- Seals a floating ball in a hand valve for rough vacuum, and lets it turn easily. There is one on each side of the ball.
- Datum: centre of the 14 mm polished ball, on the flow axis.
- It is held in a brass recess 12 mm in diameter, which opens 5 mm from the datum and ends in a flat shoulder at 7.2 mm. A 7 mm passage continues beyond.
- These depths are machined to about 0.02 mm and nothing adjusts them afterwards.
- With the valve shut, a slot in the ball runs along the flow. Its floor is 4.8 mm from the flow axis, and the seal must not reach it.
- Atmosphere then presses the ball on with up to 7 N.
- Friction of seats and stem together should stay near 0.7 N m.
- Air and resin vapour, 20 mbar absolute, -20 to +60 °C.
- Four per product, 80,000 a year.

Fixed recess depths mean that the seat itself must absorb the tolerances. PTFE slides easily on a polished ball and resists resin vapour, and a plain ring like this is quickly turned from rod.

The ring is 2 mm thick and 12.06 mm across, so it presses into its 12 mm recess with 0.06 mm of interference. Its face is a spherical hollow cut 0.05 mm short of the ball's radius, which gives the preload.

A solid ring would take that 0.05 mm by being crushed, and the 0.02 mm depth error would change the friction a lot. So the back is relieved by 0.2 mm inside a 10.2 mm circle. Only the outer rim rests on the shoulder, and the inner lip bends like a spring.

The front face stands 5.2 mm from the ball's centre. There the ball is 9.37 mm across, so contact ends 4.69 mm from the axis, 0.11 mm short of the slot. The 7.5 mm bore keeps the lip out of the 7 mm air passage.

CAD program (CadQuery, mm):

```python
"""Seat."""

import cadquery as cq

BALL_D = 14
SEAT_D, SEAT_BORE, SEAT_FACE, SEAT_BACK, SEAT_TIGHT = 12, 7.5, 5.2, 7.2, 0.06  # depths within 0.02
SEAT_PRELOAD, LIP_D, LIP_RELIEF = 0.05, 10.2, 0.2  # a seat's back is relieved, so that its lip springs on the ball

seat = (
    cq.Workplane("XY")
    .polyline([
        (SEAT_FACE, SEAT_BORE / 2),
        (SEAT_FACE, (SEAT_D + SEAT_TIGHT) / 2),
        (SEAT_BACK, (SEAT_D + SEAT_TIGHT) / 2),
        (SEAT_BACK, LIP_D / 2),
        (SEAT_BACK - LIP_RELIEF, LIP_D / 2),
        (SEAT_BACK - LIP_RELIEF, SEAT_BORE / 2),
    ])
    .close()
    .revolve(360, (0, 0, 0), (1, 0, 0))
    .cut(cq.Workplane("XY").sphere(BALL_D / 2 - SEAT_PRELOAD, direct=(1, 0, 0)))
)

result = seat
```
